Needed: the ring that closes the top of a planetary reducer and holds its output seal, 400 a year. Heights are from the joint face below it.

- It sits on a ring 98 mm across. Sixteen M3 cap screws, 20 mm long, on a 91 mm circle clamp both to the housing; their heads seat 8 mm above the joint.
- The output bearing's outer ring, 78 mm across, stands 3 mm above the joint.
- A 78 × 1.5 O-ring round that bearing seals the joint.
- The lip seal is 68 × 80 × 7. Its air side lies 12 mm above the joint and must run true to the bearing.
- A pinion 96 mm wide turns above, from 16 mm up.
- The whole must pass through a 100 mm bore.
- The bearing's thrust goes into the ring below, not into this one.
- Dust and splashes.

With no thrust to carry, this ring only has to centre and hold a seal, so plain C45 will do, turned, drilled and blackened.

Its lower bore is 78.04 mm and slips over the bearing's outer ring, which centres the seal on the axis that the shaft runs on. A web with a 73 mm bore follows, 0.1 mm clear of the bearing, and the seal rests on it. Above that is the 80 mm seat, 7 mm deep. At the joint the bore opens to 82 mm for 1.2 mm, which squeezes the 1.5 mm O-ring by a fifth.

The outside is 98 mm for the first 8 mm, then 84 mm. That step lets the screw heads stand beside the seal's boss, 0.75 mm clear of it and 1 mm below its top, so they stay away from the pinion. The boss keeps a 2 mm wall round the seal.

CAD program (CadQuery, mm):

```python
"""Top ring."""

import cadquery as cq

SLIP = 0.04
CLEAR = {2.5: 2.9, 3: 3.4, 4: 4.5, 5: 5.5, 8: 9}  # clearance holes, ISO 273
SEAT_DEPTH = 1.2
SEAT_WIDTH = 2
Z_TOP_RING = 176
Z_BODY_TOP = 184
Z_BOSS_TOP = 188
BODY_D = 98
BOSS_D = 84
RING_SCREWS, RING_PCD = 16, 91
SHOULDER_D = 73
MAIN_BEARING = (60, 78, 10)
OUTPUT_SEAL = (68, 80, 7)
Z_UPPER_MAIN = 169
Z_NUT = Z_UPPER_MAIN + MAIN_BEARING[2]
Z_OUTPUT_SEAL = Z_BOSS_TOP - OUTPUT_SEAL[2]
EDGE = 0.4

# radii and heights above the underside of the ring
body_r, boss_r = BODY_D / 2, BOSS_D / 2
seat_r = MAIN_BEARING[1] / 2 + SEAT_WIDTH
bearing_r = (MAIN_BEARING[1] + SLIP) / 2
shoulder_r = SHOULDER_D / 2
seal_r = OUTPUT_SEAL[1] / 2
body_top = Z_BODY_TOP - Z_TOP_RING
height = Z_BOSS_TOP - Z_TOP_RING
bearing_top = Z_NUT + 0.1 - Z_TOP_RING
seal_bottom = Z_OUTPUT_SEAL - Z_TOP_RING

outside = [
    (body_r - EDGE, 0),
    (body_r, EDGE),
    (body_r, body_top - EDGE),
    (body_r - EDGE, body_top),
    (boss_r, body_top),
    (boss_r, height - EDGE),
    (boss_r - EDGE, height),
]
bore = [
    (seal_r + EDGE, height),
    (seal_r, height - EDGE),
    (seal_r, seal_bottom),
    (shoulder_r + EDGE, seal_bottom),
    (shoulder_r, seal_bottom - EDGE),
    (shoulder_r, bearing_top + EDGE),
    (shoulder_r + EDGE, bearing_top),
    (bearing_r, bearing_top),
    (bearing_r, SEAT_DEPTH + EDGE),
    (bearing_r + EDGE, SEAT_DEPTH),
    (seat_r, SEAT_DEPTH),
    (seat_r, EDGE),
    (seat_r + EDGE, 0),
]

screw_holes = (
    cq.Workplane("XY")
    .polarArray(RING_PCD / 2, 0, 360, RING_SCREWS)
    .circle(CLEAR[3] / 2)
    .extrude(height)
)

ring = (
    cq.Workplane("XZ")
    .polyline(outside + bore)
    .close()
    .revolve(360, (0, 0, 0), (0, 1, 0))
    .cut(screw_holes)
)

result = ring
```
